- The free-end axle of a tube mixer's sheet-metal paddle.
- Datum: the paddle's edge; distances run outward along the axis unless stated.
- Paddle: sheet 1.2 thick, centred on the axis, with 3.1 mm holes 6 and 18 mm inside the edge. M3 x 5 screws come from its back, on 0.8 washers.
- Spring: 8.6 inside, from 0 to 20.5.
- Spring cup: 5 mm bore; its 8 mm spigot ends at 19. The paddle must be able to move 9 mm outward, then stop on it.
- Bush: 5 mm bore from 21.5 to 27, then a recess 8.2 across to 28.5. A 3.2 mm E-clip (DIN 6799) keeps everything on the axle, with 1.5 mm of end play.
- Seat: fixed in the housing, it holds the bush; its face is at 23.5. For the paddle to come out, the axle must draw back past that face within 10 mm, where the paddle's far edge meets the motor's coupling.
- Load 12 N across the axis, reversing each turn at up to 80 rpm.
- Washed with water and ethanol; 3,000 a year.

The sheet has to lie on the axis, or the paddle would run out of true. So I turn an 8 mm bar and mill its inner 25 mm down to 3.4, with the flat 0.6 off centre, half the sheet's thickness. Two M3 holes match the paddle's, and the 3 mm of screw that gets through sheet and washer stays within the flat.

Outside the paddle the full 8 mm runs to a shoulder at 10. The cup's spigot ends at 19, which gives the 9 mm of travel. From the shoulder outward, a 4.9 mm journal runs in the 5 mm bores. The E-clip's groove starts at 28.5, 1.5 beyond the recess's floor, and the stub ends at 30.3.

The weakest section is at the first tapped hole: 12 N × 30 mm on about 3.4 mm³ is 106 MPa. 303 stainless yields above 200, resists washing and machines well. But the load reverses each turn, so fatigue decides: the hole about doubles the stress at its edge, to 212 MPa, and 303 endures about 240 only as polished bar; as machined, about 190. So a stub of 303 misses the load. It must be made of 17-4PH stainless, aged to a tensile strength of 930 MPa (H1150), which resists washing too: it endures about half of that, less a quarter for the machined surface, so about 350 MPa, 1.6 times the stress.

CAD program (OpenSCAD, mm):

```openscad
// Idler stub.

$fn = 96;

SEAT_X = -229.5;
PADDLE_X = -37.5;
PADDLE_L = 334;
SHEET = 1.2;
STUB_D = 8;
LAP = 25;
STUB_HOLES = [6, 18];
M3 = 3;
CHAMFER = 0.5;
SEAT_T = 1.5;
BUSH_T = 2;
BUSH_L = 5;
RECESS_L = 1.5;
CUP_T = 1;
CUP_L = 1.5;
SPRING_L = PADDLE_X - PADDLE_L / 2 - (SEAT_X + SEAT_T + BUSH_T + CUP_T);
RELEASE = 9;  // the paddle's travel against the spring
SHOULDER_Z = SPRING_L - CUP_L - RELEASE;
// for E-clip DIN 6799 3.2
JOURNAL_D = 4.9;
GROOVE_D = 3.2;
GROOVE_W = 0.65;
END_PLAY = 1.5;  // takes up the housing's tolerance, so that the spring always presses
GROOVE_Z = SPRING_L + CUP_T + BUSH_T + BUSH_L - RECESS_L + END_PLAY;
IDLER_L = GROOVE_Z + 1.8;  // it leaves the seat 3 before the paddle's edge meets the coupling
eps = 0.01;

// A stub's end is milled to half, so that the paddle lies on the axis; z = 0 is the paddle's edge.
module lapped() {
    difference() {
        children();
        translate([-STUB_D / 2 - eps, -SHEET / 2, -LAP - eps])
            cube([STUB_D + 2 * eps, STUB_D, LAP + eps]);
        for (z = STUB_HOLES)
            translate([0, 0, -z])
                rotate([90, 0, 0])
                    cylinder(d = M3, h = STUB_D);
    }
}

module blank() {
    rotate_extrude()
        polygon([
            [0, -LAP],
            [STUB_D / 2 - CHAMFER, -LAP],
            [STUB_D / 2, -LAP + CHAMFER],
            [STUB_D / 2, SHOULDER_Z - CHAMFER],
            [STUB_D / 2 - CHAMFER, SHOULDER_Z],
            [JOURNAL_D / 2, SHOULDER_Z],
            [JOURNAL_D / 2, GROOVE_Z],
            [GROOVE_D / 2, GROOVE_Z],
            [GROOVE_D / 2, GROOVE_Z + GROOVE_W],
            [JOURNAL_D / 2, GROOVE_Z + GROOVE_W],
            [JOURNAL_D / 2, IDLER_L - CHAMFER],
            [JOURNAL_D / 2 - CHAMFER, IDLER_L],
            [0, IDLER_L]
        ]);
}

lapped() blank();
```
